We need the lid of the connector box on a painting robot's base. It is opened to change a battery, and otherwise keeps purge air in at 30 mbar and paint mist out.

Measure from the robot's turning axis: x toward the box, y across. The box ends at x = 230 and is 122 mm wide at the lid's seat. Its window runs from a radius of 183 to x = 220, and is 96 wide. Four M4 threads in the box stand at (173, ±56) and (207, ±56). Above the seat turns a disc of 173 mm radius; the lid must lift straight off past it.

The lid also carries an exhaust valve at (208, 0) and a pressure switch at (191, 30). Each has a male M10 × 1 thread and a body 15 mm across, goes in from inside, and breathes outward through its thread. 300 a year.

The pressure is trivial: 3,000 Pa on about 40 cm² is 12 N. The two threaded devices set the thickness. A 4 mm plate of S235 gives an M10 × 1 thread four turns, so valve and switch screw straight into the lid without nuts or welded bosses.

A flat plate with a curved edge suits laser cutting. Both threads are then drilled and tapped in a jig.

The inner edge is an arc of 175 mm radius, 2 mm outside the turning disc, so the lid comes off straight. The outer edge lies at x = 229.5, just inside the box, and the sides at ±61, flush with its seat. That leaves a sealing land of 8 mm along the arc, 9.5 at the outer end and 13 at the sides, where the screws are. Their holes are 4.5 mm. The corners are rounded to 3 mm.

CAD program (build123d, mm):

```python
"""Box lid. The origin is on the robot's turning axis, with the lid's underside on z = 0. The box lies toward -x, so the brief's x is negative here."""

from typing import NamedTuple
from build123d import *

Z = Vector(0, 0, 1)
GASKET_GAP = 0.8
PITCH = {3: 0.5, 4: 0.7, 5: 0.8, 6: 1, 8: 1.25, 10: 1.5, 12: 1.75, 32: 1.5}
TAP_DRILL = {3: 2.5, 4: 3.3, 5: 4.2, 6: 5, 8: 6.8, 10: 8.5, 32: 30.5}
CLEARANCE = {3: 3.4, 4: 4.5, 5: 5.5, 6: 6.6, 8: 9, 10: 11, 12: 13.5}
COUNTERBORE = {3: 6.5, 4: 8, 5: 10, 6: 11, 8: 15, 10: 18, 12: 20}
WASHER = {5: (5.3, 10, 1), 8: (8.4, 16, 1.6), 10: (10.5, 20, 2)}  # ISO 7089: bore, across, thick


class Holes(NamedTuple):
    """Like holes: their mouths, the way out of the metal, and "drill", "tap", "ream", "sink" (flat floor) or "seat" (bored, with a lead-in)."""
    at: list
    out: Vector
    d: float
    depth: float
    kind: str = "drill"
    fine: float = 0  # a thread's pitch, if it isn't the coarse one

    @property
    def drilled(self):
        return self.depth + {"tap": 1.5 * PITCH.get(self.d, 0) + 0.3, "ream": 1}.get(self.kind, 0)

    @property
    def drill_d(self):
        if self.kind == "tap":
            return self.d - self.fine if self.fine else TAP_DRILL[self.d]
        return self.d - 0.2 * (self.kind == "ream")


class Screws(NamedTuple):
    """Like screws: where their heads bear, the way they come out, and how much they clamp before the thread."""
    at: list
    out: Vector
    m: int
    length: int
    grip: float
    standard: str = "ISO4762"
    recess: tuple = ()  # for the head: high, and across if it is not the standard counterbore
    washer: bool = False  # it lies under the head, and is part of the grip

    def clear(self):
        return Holes(self.at, self.out, CLEARANCE[self.m], self.grip + 0.6)

    def sink(self):
        height, d, *_ = *self.recess, WASHER[self.m][1] + 0.5 if self.washer else COUNTERBORE[self.m]
        return Holes([p + self.out * height for p in self.at], self.out, d, height + (WASHER[self.m][2] if self.washer else 0), "sink")

    def thread(self, through=None):
        depth = through + 2.2 * PITCH[self.m] if through else self.length - self.grip + 1.6 * PITCH[self.m]
        return Holes([p - self.out * self.grip for p in self.at], self.out, self.m, round(depth, 1), "tap")


def corners(u, v, about=(0, 0)):
    return [(about[0] + a * u, about[1] + b * v) for a, b in ((1, 1), (-1, 1), (-1, -1), (1, -1))]


def on_z(z, spots):
    return [Vector(x, y, z) for x, y in spots]


DRUM_R = 151
BOX_FACE = -230
LID_SEAT = 144
LID_T = 4
LID_HALF = 61
LID_ARC = 175
LID_SCREWS = Screws(on_z(LID_SEAT + GASKET_GAP + LID_T, corners(17, 56, (-190, 0))), Z, 4, 12, LID_T + GASKET_GAP, "ISO7380")
PORT_M = 10
LID_PORTS = [(-208, 0), (-191, 30)]


def outline(points, radius=0):
    """A sketch through corners (u, v) or (u, v, radius)."""
    with BuildSketch() as sketch:
        with BuildLine():
            Polyline(*[p[:2] for p in points], close=True)
        make_face()
        for u, v, *own in points:
            if r := (own[0] if own else radius):
                fillet(sketch.vertices().sort_by_distance((u, v, 0))[0], r)
    face = sketch.face()
    return face if face.normal_at().Z > 0 else -face


def rectangle(u0, u1, v0, v1, radius=0):
    return outline([(u0, v0), (u1, v0), (u1, v1), (u0, v1)], radius)


def flat(points, plane=Plane.XY):
    return [tuple(plane.to_local_coords(p))[:2] for p in points]


def lid_outline(start=BOX_FACE + 0.5, half=LID_HALF, arc=LID_ARC, corner=3):
    """Straight along the box's outer end and sides, and hollow round the turning disc."""
    with BuildSketch() as sketch:
        add(rectangle(start, -DRUM_R, -half, half))
        Circle(arc, mode=Mode.SUBTRACT)
        fillet([v for v in sketch.vertices() if abs(v.Y) > 1], corner)
    return sketch.face()


def plate(face, thickness, *holes):
    """A flat piece on z = 0; holes are (spots, diameter)."""
    with BuildPart() as piece:
        with BuildSketch():
            add(face)
            for spots, d in holes:
                with Locations(*spots):
                    Circle(d / 2, mode=Mode.SUBTRACT)
        extrude(amount=thickness)
    return piece.part


result = plate(lid_outline(), LID_T, (flat(LID_SCREWS.at), CLEARANCE[4]), (LID_PORTS, PORT_M))
```
